At the top of a 25 mm shaft, a rope that carries up to 870 N must be anchored so that it can swing round the shaft freely as the shaft turns. The rope runs parallel to the shaft, 42 mm from its axis, and pulls down along it; it ends in an M10 threaded stud, 22 mm of thread long, which also sets the rope's length and takes a 5 mm jam nut. The anchor sits on a sealed ball bearing of 25 × 47 × 12 mm, and a flat arm lies 40 mm from the shaft's axis on the side away from the rope's swing. It works indoors near sweating users, and 400 are needed a year.

The rope's line fixes the reach: 42 mm from bearing to stud. Between them I draw the shortest link, a 29 mm radius round the bearing and 12 mm round the stud, joined by tangents. It stays 11 mm clear of the arm.

It is cut from 12 mm S235 plate, which gives the stud 12 mm of tapped thread and leaves enough for the jam nut. The seat is bored 10 mm deep with 0.015 mm of interference. The 2 mm lip left above the bearing faces the pull, so the rope seats the bearing harder.

The walls beside the bearing are the thinnest place, 5.5 mm each. Even if the full 870 × 42 = 36.5 N·m reached them, they would see 138 MPa. The edges are tumbled and the part is zinc plated, with the seat masked.

The part in CadQuery (millimetres):

```python
"""Upper bracket, drawn upside down: z runs down the shaft's axis from the bracket's upper face, where the lip is."""

from math import acos, cos, sin
import cadquery as cq

BEARING_FIT = 0.015
SEAT_D = 47
LIP = 2
BRACKET_R, BRACKET_END_R, TOP_BRACKET_T, TOP_REACH, TOP_LIP_D = 29, 12, 12, 42, 43


def link(radius, end_radius, reach):
    """Two circles joined by their tangents."""
    turn = acos((radius - end_radius) / reach)
    x, y = cos(turn), sin(turn)
    return (
        cq.Workplane("XY")
        .moveTo(radius * x, radius * y)
        .threePointArc((-radius, 0), (radius * x, -radius * y))
        .lineTo(reach + end_radius * x, -end_radius * y)
        .threePointArc((reach + end_radius, 0), (reach + end_radius * x, end_radius * y))
        .close()
    )


thickness = TOP_BRACKET_T
reach = TOP_REACH
opening = TOP_LIP_D

result = (
    link(BRACKET_R, BRACKET_END_R, reach)
    .extrude(thickness)
    .faces(">Z")
    .workplane(origin=(0, 0, thickness))
    .cboreHole(opening, SEAT_D - BEARING_FIT, thickness - LIP)
    .faces(">Z")
    .workplane(origin=(reach, 0, thickness))
    .hole(10)
)
```
